When a walker's height is set, an outer tube of 51.38 mm bore and 53.98 mm outside diameter slides on a painted inner tube of 47.77 mm, and this part guides its lower end without scratching the paint. From the outer tube's lower edge, a clamp squeezes the first 20 mm on to the inner tube, and the 16 mm threaded nose of a locking plunger comes through the wall at 47 mm and stops just short of the inner tube. A wearer who falls on the handle presses the guide sideways with up to 2.6 kN; it lives outdoors without grease, and 100 are needed a year.

Running dry on paint calls for a slippery plastic that hardly swells in rain, so the bush is acetal, turned from tube or bar.

The outside is 0.05 mm over the sleeve's bore for a light press fit, which closes the 48 mm bore by about as much and leaves 0.18 mm of play on the painted tube. That slides freely, and press fit and clamp together strain the ring only about 0.5%, so the bush needs no slit.

At 62 mm long it spreads 2.6 kN over 48 × 62 mm, about 0.9 MPa, and it reaches past the plunger. A 16.5 mm hole lets the plunger's nose in, which also keeps the bush from creeping out. A 2 mm flange covers the outer tube's cut edge and sets the depth, and the bore is chamfered at both ends.

CAD program (FreeCAD, mm):

```python
"""Sleeve bush. Lines the sleeve's mouth and runs on the side tube; the plunger's nose keeps it in."""

import FreeCAD as App
import Part
from FreeCAD import Vector

LOCK_Z = 725
GLIDE_BORE = 48
GLIDE_LIP = 2
SLEEVE_BUSH_L = 62
SLEEVE_LOW_Z = 678
SLEEVE_D = 53.975
SLEEVE_WALL = 1.3


def chamfered(points):
    """Corners given as (r, z) or (r, z, chamfer), as plain points."""
    out = []
    for before, point, after in zip(points[-1:] + points[:-1], points, points[1:] + points[:1]):
        at = Vector(point[0], 0, point[1])
        if point[2:]:
            out += [at + (Vector(p[0], 0, p[1]) - at).normalize() * point[2] for p in (before, after)]
        else:
            out.append(at)
    return out


def section(points):
    """Half the section of a round piece."""
    corners = chamfered(points)
    return Part.Face(Part.makePolygon(corners + corners[:1]))


SLEEVE_BORE = SLEEVE_D - 2 * SLEEVE_WALL
SLEEVE_BUSH_HOLES = [Part.makeCylinder(16.5 / 2, 6, Vector(SLEEVE_D / 2, 0, LOCK_Z - SLEEVE_LOW_Z), Vector(-1, 0, 0))]


def sleeve_bush_profile():
    bore, outside = GLIDE_BORE / 2, (SLEEVE_BORE + 0.05) / 2
    return [(bore, -GLIDE_LIP, 0.4), (SLEEVE_D / 2, -GLIDE_LIP, 0.8), (SLEEVE_D / 2, 0), (outside, 0), (outside, SLEEVE_BUSH_L, 0.6), (bore, SLEEVE_BUSH_L, 0.4)]


bush = section(sleeve_bush_profile()).revolve(Vector(0, 0, 0), Vector(0, 0, 1), 360)
bush = bush.cut(SLEEVE_BUSH_HOLES)

result = bush
Part.show(result)
```
